A cleaning robot charges itself at a dock. Two sprung pins of the dock press on two metal faces in the robot's tail, and this part is one of those faces.

1. It lies on the flat floor of a pocket in a plastic panel. The floor measures 21 mm across and 26 mm up, with 4 mm corner radii.
2. The floor is 2.5 mm thick. In its middle is a 3.4 mm hole, the only way through for fixing and current.
3. The dock's pin has a round 4 mm tip. It lands up to 6 mm to either side of the middle, and up to 8 mm above or below it.
4. It passes 4 A at about 29 V.
5. Mopping water and detergent splash it, and it must stay bright enough to conduct for years of daily docking.
6. Two go into each robot, which makes 4,000 a year.

The pin's scatter sets the size. Sideways it needs 2 x (6 + 2) = 16 mm, and in height 2 x (8 + 2) = 20 mm. A plate of 17 x 22 mm covers both and leaves 2 mm all round in the pocket. Its corners have a 3 mm radius.

Brass conducts well and takes a plating, and 8 µm of nickel keeps the face from tarnishing in the splashes. At 1.21 mm thick its resistance hardly counts: across half its height it is about 0.03 milliohm, so 4 A makes less than a milliwatt.

A 3 mm hole in the middle takes a pressed-in threaded stud. The stud goes through the panel's hole, holds the plate with a nut and carries the lead behind it, so one hole does both jobs.

The blank is flat and cut by laser. At 4,000 a year that saves a die. It is tumbled before plating, so that no burr is left to catch the pin.

CAD program (FreeCAD, mm):

```python
"""Charging contact."""

import FreeCAD as App
import Part
from FreeCAD import Vector

STRIP = 1.21


contact = Part.makeBox(17, 22, STRIP, Vector(-17 / 2, -22 / 2, 0))
corners = [e for e in contact.Edges if e.BoundBox.ZLength > STRIP / 2]
contact = contact.makeFillet(3, corners)
contact = contact.cut(Part.makeCylinder(3 / 2, STRIP + 2, Vector(0, 0, -1)))

result = contact
Part.show(result)
```
